This plate is the lower wall on one side of a rail cart and joins both wheel stations to the body. It fits between end walls 2,108 mm apart, with the axles 444 and 1,634 mm from the front one. A ledge is welded on 131 mm above the axles; the rail head lies 125 mm below them and needs 40 mm of clearance. Over each axle sits a bent steel seat, an inverted V of 90 degrees. Its outer faces lie 92 mm from the axle, its bend has a radius of 57 mm, and each leg ends 128 mm down its face, counted from the point nearest the axle. An M16 bolt passes through each leg 92 mm down from the same point; its nut, 24 mm across flats and 20 mm high, lies in the plane of the wall and can't be held by a spanner. The laden cart weighs 20 kN. One per cart, 30 a year.

One side carries half of 20 kN. If all of it acted midway between axles 1,190 mm apart, the moment would be 3 kN·m. A wall 206 mm deep and 8 mm thick takes that with 53 MPa by itself, so S235 will do. The lower edge then clears the rail by 50 mm.

At each axle the wall is cut out to the seat's outer shape, so that the seat can be welded along both faces and round its bend. Only 24.5 mm of wall stays above the bend; there the seat and the ledge carry on the section. The notches' lower corners are rounded to 12 mm.

Each nut gets a window of its own, open toward the seat and reaching 28 mm into the wall. At 25 mm wide it stops a 24 mm nut from turning, so the bolt is tightened with one spanner. Laser cutting makes notches and windows in one pass.

The model, in build123d:

```python
"""Lower side wall. x runs back from the cart's front face, which is 6 mm ahead of the plate's front end; y runs up from the foot of the rails."""

from math import sqrt
from build123d import *

RAIL_H = 107
LENGTH = 2120
BOTTOM = RAIL_H + 50
SEAM = BOTTOM + 206
WALL = 6
LOWER_WALL = 8
NOTCH_CORNER = 12  # where the wheels' notches meet the lower edge
SIDE_L = LENGTH - 2 * WALL
WHEEL_D = 250
AXLE_X, AXLE_Z = (450, 1640), RAIL_H + WHEEL_D / 2
SEAT_FACE = 80
SEAT_T = 12
SEAT_BEND = 45
SEAT_END = 128
SEAT_BACK = SEAT_FACE + SEAT_T
SEAT_BOLT = 92
WINDOW_W, WINDOW_H = 25, 28  # each keeps a nut from turning
SIDES = (-1, 1)
CUT = Mode.SUBTRACT


def vee(across, along, side=1):
    """x and z from the axle's middle of a point given square to and down along one face of the V."""
    return side * (across + along) / sqrt(2), (across - along) / sqrt(2)


def wheel_notch():
    end = vee(SEAT_BACK, SEAT_END)
    with BuildSketch() as notch:
        Polygon((-end[0], -WHEEL_D), (end[0], -WHEEL_D), end, (0, SEAT_BACK * sqrt(2)), (-end[0], end[1]), align=None)
        fillet(notch.vertices().sort_by(Axis.Y)[-1], SEAT_BEND + SEAT_T)
        for side in SIDES:  # windows for the nuts
            with Locations(Location(vee(SEAT_BACK, SEAT_BOLT, side), -side * 45)):
                RectangleRounded(WINDOW_W, 2 * WINDOW_H, 2)
    return notch.sketch


with BuildPart() as part:
    with BuildSketch() as flat:
        with Locations((LENGTH / 2, (BOTTOM + SEAM) / 2)):
            Rectangle(SIDE_L, SEAM - BOTTOM)
        with Locations(*[(x, AXLE_Z) for x in AXLE_X]):
            add(wheel_notch(), mode=CUT)
        fillet(flat.vertices().group_by(Axis.Y)[0].sort_by(Axis.X)[1:-1], NOTCH_CORNER)
    extrude(amount=LOWER_WALL)

result = part.part
```
